- Needed: 300 a year, for a sealed underwater motor. The cap closes the rear of the motor tube and holds the bearing that takes all the thrust.
- Datum: the tube's rear end, x = 0, forward positive.
- Tube: 48 mm bore to x = 6 for an O-ring, then an M47 × 1 thread to x = 14. Outside 51 mm.
- Bearing: 22 mm outside, 6 mm wide, from x = -5 to 1. Its inner ring is 13.8 mm across and turns.
- Tail cone, behind: 50.5 mm across, with a 22 mm spigot 5.9 mm long that carries an O-ring and traps the bearing with 0.1 mm of play. Six M3 screws on a 37 mm circle.
- Windings, 40 mm across, start at x = 9; the stator's stack starts at x = 14.
- Thrust: 113 N ahead, 143 N astern with the bearing's preload.
- Salt water at 1 bar outside.

Thrust ahead pushes the bearing's outer ring forward, so the cap needs a shoulder in front of it. A 2 mm web with a 19 mm hole does that and touches only the outer ring. Its shear area is π × 22 × 2 = 138 mm², under 1 MPa.

One 22 mm bore takes both bearing and tail spigot, 12 mm deep in all, so the two share an axis. That puts the tail's face 11 mm behind the tube, and the ring in view is 11 mm long and 52 mm across.

Forward of it come the O-ring's spigot, an undercut and the M47 × 1 thread, which ends 1 mm short of the stator. The inside is hollowed to 42 mm, so the windings reach into it with 1 mm all round. The six M3 holes also take a pin spanner to screw the cap home. It is turned in 6061-T6 and anodised, with only the M47 thread masked. The 22 mm bore is anodised over its whole length, because salt water reaches into it as far as the tail's O-ring, and it is bored large enough to come to 22 H7 afterwards.

CAD program (CadQuery, mm):

```python
"""Rear cap. Here x = 0 is the cap's own rear face, 11 mm behind the tube's rear end; forward is positive."""

import math
import cadquery as cq

EDGE = 0.4  # broken edges and lead-ins of small bores
LEAD_L, LEAD_H = 1, 0.4  # lead-in of a bore that an O-ring or a seal passes
GROOVE_W = 2
GROOVE_H = 1.2
SPIGOT_PLAY = 0.04  # comes off the diameter of each spigot that has an O-ring
PITCH = {3: 0.5, 4: 0.7, 5: 0.8, 6: 1}
REAR_BEARING_WIDTH = 6
BEARING_D, BEARING_LAND = 22, 19  # shoulders touch the outer ring only
TAIL_SPIGOT = 6
TAIL_M = 3
TAIL_SCREWS = 6
TAIL_PCD = 37
TAIL_FIRST = 20
CAP_D, CAP_L, CAP_CHAMFER = 52, 11, 0.7
CAP_SPIGOT_D, CAP_SPIGOT_L, CAP_GROOVE_AT = 48, 5, 1.5
CAP_THREAD, CAP_PITCH, CAP_RELIEF, CAP_REACH = 47, 1, 2, 13
CAP_HOLLOW_D, CAP_WEB, CAP_TAP = 42, 2, 7
CAP_SEAT = TAIL_SPIGOT + REAR_BEARING_WIDTH


def around(radius, count, first):
    """(y, z) of places evenly spaced about the x axis."""
    return [(radius * math.cos(a), radius * math.sin(a)) for a in (math.radians(first + 360 * k / count) for k in range(count))]


def grooved(x, d):
    """The corners of an O-ring groove that begins at x in a spigot of diameter d, toward +x."""
    top, root = (d - SPIGOT_PLAY) / 2, d / 2 - GROOVE_H
    return [(x, top), (x, root), (x + GROOVE_W, root), (x + GROOVE_W, top)]


def relief_d(thread, pitch):
    """DIN 76 undercut behind an outside thread."""
    return thread - 1.6 * pitch


def tapped(places, m, depth):
    """Blind tapped holes from x = 0 forward, as a tool: the thread, then the tap drill's run-out."""
    holes = cq.Workplane("YZ").pushPoints(places)
    thread = holes.circle(m / 2).extrude(depth)
    drill = holes.circle((m - PITCH[m]) / 2).extrude(depth + 1.6 * PITCH[m])
    return thread.union(drill)


TAIL_HOLES = around(TAIL_PCD / 2, TAIL_SCREWS, TAIL_FIRST)


def cap_outside():
    """From the rear: the ring in view, spigot with its O-ring groove, undercut and thread."""
    ring, spigot, thread, relief = CAP_D / 2, (CAP_SPIGOT_D - SPIGOT_PLAY) / 2, CAP_THREAD / 2, relief_d(CAP_THREAD, CAP_PITCH) / 2
    shoulder, end = CAP_L + CAP_SPIGOT_L, CAP_L + CAP_REACH
    return [(0, ring - CAP_CHAMFER), (CAP_CHAMFER, ring), (CAP_L - EDGE, ring), (CAP_L, ring - EDGE), (CAP_L, spigot), *grooved(CAP_L + CAP_GROOVE_AT, CAP_SPIGOT_D),
            (shoulder - EDGE, spigot), (shoulder, spigot - EDGE), (shoulder, relief), (shoulder + CAP_RELIEF, relief), (shoulder + CAP_RELIEF, thread),
            (end - CAP_CHAMFER, thread), (end, thread - CAP_CHAMFER)]


def cap_bore():
    """From the rear: one bore for the tail cone's spigot and the fixed bearing, its shoulder, and the hollow round the windings."""
    seat, land, hollow = BEARING_D / 2, BEARING_LAND / 2, CAP_HOLLOW_D / 2
    return [(0, seat + LEAD_H), (LEAD_L, seat), (CAP_SEAT, seat), (CAP_SEAT, land), (CAP_SEAT + CAP_WEB, land), (CAP_SEAT + CAP_WEB, hollow), (CAP_L + CAP_REACH, hollow)]


cap = (
    cq.Workplane("XY")
    .polyline([*cap_outside(), *reversed(cap_bore())])
    .close()
    .revolve(360, (0, 0, 0), (1, 0, 0))
    .cut(tapped(TAIL_HOLES, TAIL_M, CAP_TAP))
)

result = cap
```
